Grit and wood dust gather in the trough under a hammer mill's rotor and grind away its floor and sides, which are welded into the housing, so each half of the trough needs a lining that can be exchanged. The trough is 100 mm wide and 50 mm deep inside, and each half runs from a dividing plate 12.5 mm from the mill's middle to the end wall at 770 mm. Above the trough's rims that wall carries a wear liner 12 mm thick, whose face stands at 758 mm. A cutter bar 25 mm wide, with a shim under it, stands along the middle of the lining and is drawn down by five M12 screws from below, at 150 mm pitch and centred 391 mm from the mill's middle; 40 linings a year serve 20 mills.

Three faces of a channel need protection from grit, and one folded sheet covers them without a joint. It is cut by laser from 4 mm wear plate of 450 HB and bent to a U, 98 mm wide and 49 mm high. That leaves 1 mm to each side of the trough and keeps the edges 1 mm below its rims.

Plate this hard cracks in a tight bend, so the inner radius is 12 mm, three times the thickness. Between the bends 98 - 2 x 16 = 66 mm of floor stays flat, ample for the 25 mm bar.

The lining has no fastening of its own. Five 13.5 mm holes let the bar's screws through, and the bar clamps the floor down; with the bar off, the lining is tilted out, its inner end first. At 749.5 mm long it stands 4 mm clear of the wall and of the dividing plate. But above the rims only 758 - 12.5 = 745.5 mm is free between the wall's liner and the dividing plate, 4 mm too little to lift it out level. Tilted by 12 degrees it spans 749.5 x cos 12° + 49 x sin 12° = 743 mm, and passes. It is then 749.5 x sin 12° + 49 x cos 12° = 204 mm high, and the rotor's discs leave only 189 mm above the rims, so its inner end rises into the gap between two discs. The rotor is first turned so that no hammers hang over the trough. Its own lock doesn't fit in that position, so a spare hammer pin is put through the pin port in the end wall into an empty pin hole of the rotor, and holds it until the new lining is in. It is only oiled, since grit would soon strip any paint.

CAD program (build123d, mm):

```python
"""Trough liner. It takes the wear of the grit that gathers in the trough; the cutter bar clamps it down.

x = 0 is the lining's own middle, 391.25 from the mill's middle; z = 0 is the underside of its floor.
"""

from math import atan2, cos, degrees, radians, sin, tan
from build123d import *

WALL_X, WALL_T = 790, 20  # outer face
INNER_X = WALL_X - WALL_T
TROUGH = (120, 60)
TROUGH_T = 10
DIVIDER_T = 25
TROUGH_LINER_T, TROUGH_LINER_BEND, TROUGH_LINER = 4, 12, (TROUGH[0] - 2 * TROUGH_T - 2, TROUGH[1] - TROUGH_T - 1)
CUTTER_BOLT_X = [k * 150 for k in range(-2, 3)]
CUTTER_L = INNER_X - DIVIDER_T / 2 - 8


def sind(a):
    return sin(radians(a))


def cosd(a):
    return cos(radians(a))


def tand(a):
    return tan(radians(a))


def bearing_to(a, b):
    return degrees(atan2(b[1] - a[1], b[0] - a[0]))


def mirrored(half):
    """A half outline and its mirror image about u = 0."""
    return [*half, *[(-u, *rest) for u, *rest in reversed(half)]]


def beside(path, t):
    """The path moved by t to its left."""
    ways = [bearing_to(a, b) for a, b in zip(path, path[1:])]
    moved = []
    for (u, v), before, after in zip(path, ways[:1] + ways, ways + ways[-1:]):
        half = ((after - before + 180) % 360 - 180) / 2
        moved.append((u - t * sind(before + half) / cosd(half), v + t * cosd(before + half) / cosd(half)))
    return moved


def folded(path, t, r):
    """The section of a sheet of thickness t that lies left of the path, with bends of inner radius r."""
    other = beside(path, t)
    left = [(bearing_to(b, c) - bearing_to(a, b)) % 360 < 180 for a, b, c in zip(path, path[1:], path[2:])]
    near = [(*p, r + t * turn) for p, turn in zip(path[1:-1], left)]
    far = [(*p, r + t * (not turn)) for p, turn in zip(other[1:-1], left)]
    return [path[0], *near, path[-1], other[-1], *reversed(far), other[0]]


class Outline(BaseSketchObject):
    """A polygon of corners (u, v) or rounded corners (u, v, radius)."""

    def __init__(self, corners, mode=Mode.ADD):
        area = sum(a[0] * b[1] - b[0] * a[1] for a, b in zip(corners, [*corners[1:], corners[0]]))
        corners = list(corners if area > 0 else reversed(corners))
        points, ends, arcs = [Vector(c[0], c[1]) for c in corners], [], []
        for i, (corner, p) in enumerate(zip(corners, points)):
            if len(corner) == 2:
                ends.append((p, p))
                continue
            a, b = (points[i - 1] - p).normalized(), (points[(i + 1) % len(points)] - p).normalized()
            half = a.get_angle(b) / 2
            ends.append((p + a * corner[2] / tand(half), p + b * corner[2] / tand(half)))
            arcs.append(Edge.make_three_point_arc(ends[-1][0], p + (a + b).normalized() * corner[2] * (1 / sind(half) - 1), ends[-1][1]))
        lines = [Edge.make_line(a[1], b[0]) for a, b in zip(ends, ends[1:] + ends[:1]) if (a[1] - b[0]).length > 1e-6]
        super().__init__(Face(Wire(lines + arcs)), 0, None, mode)


CLEAR = {4: 4.5, 5: 5.5, 6: 6.6, 8: 9, 10: 11, 12: 13.5, 16: 17.5, 20: 22, 24: 26}  # clearance holes

half, high = TROUGH_LINER[0] / 2, TROUGH_LINER[1]
with BuildPart() as liner:
    with BuildSketch(Plane.YZ):
        Outline(folded(mirrored([(-half, high), (-half, 0)]), TROUGH_LINER_T, TROUGH_LINER_BEND))
    extrude(amount=CUTTER_L / 2, both=True)
    with Locations(*[(x, 0, TROUGH_LINER_T) for x in CUTTER_BOLT_X]):
        Hole(CLEAR[12] / 2, TROUGH_LINER_T)

result = liner.part
```
